Cable and cooling air enter a 40 mm spindle motor at its tail. This part encloses the connections there.

From the joint with the motor, going rearward:
- The motor offers a pilot 33.95 mm in diameter, 4 mm long, and three M3 threads in its end, 9.5 mm deep, on a 28 mm circle.
- A wire connector reaches to 15.5 mm. Behind it, four 1.4 mm cores must bend and gather into the cable.
- At the rear end: an M10 × 1 cable gland with 6 mm of thread and a 12 mm hexagon, and an M5 air elbow with 4 mm of thread and an 8 mm hexagon.
- A rubber boot with a 39.6 mm bore is slid over the part at assembly.
- The part can be touched, so if it is metal it needs an earth terminal, M3, inside.
- Air inside at up to 2 bar; aluminium dust outside; pulls on the cable.
- 600 a year.

Everything that enters does so at the rear, so the part is a cup: a tube with a thick end wall. The outside is 39.5 mm, which lets the 39.6 mm boot pass without stretching. The 34 mm bore fits the motor's pilot and leaves a 2.75 mm wall.

The end wall is 8 mm, so the gland's 6 mm thread fits in it, and so does a blind M3 earth thread from inside. Gland and elbow stand 16 mm apart, which leaves about 4.5 mm between the corners of their hexagons.

At 54.5 mm long, the cup has 31 mm between connector and end wall for the cores to bend. Three long M3 screws run through the hollow, with their heads sunk 3.5 mm deep in the wall, so the tube needs no flange.

It is turned from 6061 bar, which gives cup and wall in one piece with no joint to leak. It is drilled, tapped and anodised; the earth spot is masked, because the coat insulates.

CAD program (FreeCAD, mm):

```python
"""Tail cover."""

import math
import FreeCAD as App
import Part
from FreeCAD import Vector

SEAM, EDGE, LEAD = 0.2, 0.3, 0.5
PITCH = {3: 0.5, 4: 0.7, 5: 0.8, 6: 1, 10: 1}
CLEAR = {3: 3.4, 4: 4.5, 5: 5.5, 6: 6.6}
COUNTERBORE = {3: 6, 4: 7.5, 5: 9.5}
PORT_M = 5
TAIL_D, TAIL_L = 39.5, 54.5
TAIL_WALL = 8
TAIL_SCREWS = 3
TAIL_SCREW_PCD = 28
TAIL_SCREW_ANGLE = 60
TAIL_SINK = 3.5
TAIL_PORT_AT, GLAND_AT, GLAND_M = (12, -2.5), (-3.5, 2), 10
TAIL_EARTH_AT = (-3, -10.5)
EARTH_TAP = 5.5
STATOR_D = 34


def drill_depth(m, tap_depth):
    """Depth of the core hole under a blind thread."""
    return tap_depth + 1.5 * PITCH[m]


TAIL_COVER = ([(TAIL_D, 0, SEAM), (TAIL_D, TAIL_L, EDGE)], [(STATOR_D, 0, LEAD), (STATOR_D, TAIL_L - TAIL_WALL), (0, TAIL_L - TAIL_WALL), (0, TAIL_L)])


def contours(outside, inside):
    """Both sides of an outline as points (diameter, z), with the chamfers cut."""
    ring = [*outside, *reversed(inside)]
    cut = []
    for i, (d, z, *size) in enumerate(ring):
        here = Vector(d / 2, 0, z)
        ends = [here + (Vector(n[0] / 2, 0, n[1]) - here).normalize() * size[0] for n in (ring[i - 1], ring[(i + 1) % len(ring)])] if size else [here]
        cut.append([(2 * p.x, p.z) for p in ends])
    return sum(cut[:len(outside)], []), sum(cut[len(outside):], [])[::-1]


def half_section(outside, inside):
    """The face that is revolved about z."""
    out, bore = contours(outside, inside)
    points = [Vector(d / 2, 0, z) for d, z in out + bore[::-1]]
    return Part.Face(Part.makePolygon(points + points[:1]))


def spaced(count, start=0):
    """Angles spaced evenly all round."""
    return [start + 360 * i / count for i in range(count)]


def circle(pcd, count, start=0):
    """Points (x, y) on a pitch circle."""
    return [(pcd / 2 * math.cos(a), pcd / 2 * math.sin(a)) for a in map(math.radians, spaced(count, start))]


DOWN = Vector(0, 0, -1)
FRONT_FACE = Vector(0, 0, 1)  # a hole that enters from the front, toward +z


def blind(at, d, depth, direction=DOWN):
    """A hole into the part from a point."""
    return Part.makeCylinder(d / 2, depth, at, direction)


def tapped(at, m, depth, direction=DOWN):
    """A blind thread with its core hole."""
    return [blind(at, m, depth, direction), blind(at, m - PITCH[m], drill_depth(m, depth), direction)]


TAIL_HOLES = circle(TAIL_SCREW_PCD, TAIL_SCREWS, TAIL_SCREW_ANGLE)
TAIL_EARTH = Vector(*TAIL_EARTH_AT, TAIL_L - TAIL_WALL)  # a bare spot, which is masked in anodising

cover = half_section(*TAIL_COVER).revolve(Vector(0, 0, 0), Vector(0, 0, 1), 360)

holes = []
for x, y in TAIL_HOLES:
    at = Vector(x, y, TAIL_L)
    holes += [blind(at, CLEAR[3], TAIL_WALL), blind(at, COUNTERBORE[3], TAIL_SINK)]
holes.append(blind(Vector(*TAIL_PORT_AT, TAIL_L), PORT_M, TAIL_WALL))
holes.append(blind(Vector(*GLAND_AT, TAIL_L), GLAND_M, TAIL_WALL))
holes += tapped(TAIL_EARTH, 3, EARTH_TAP, FRONT_FACE)

for hole in holes:
    cover = cover.cut(hole)

result = cover.removeSplitter()
Part.show(result)
```
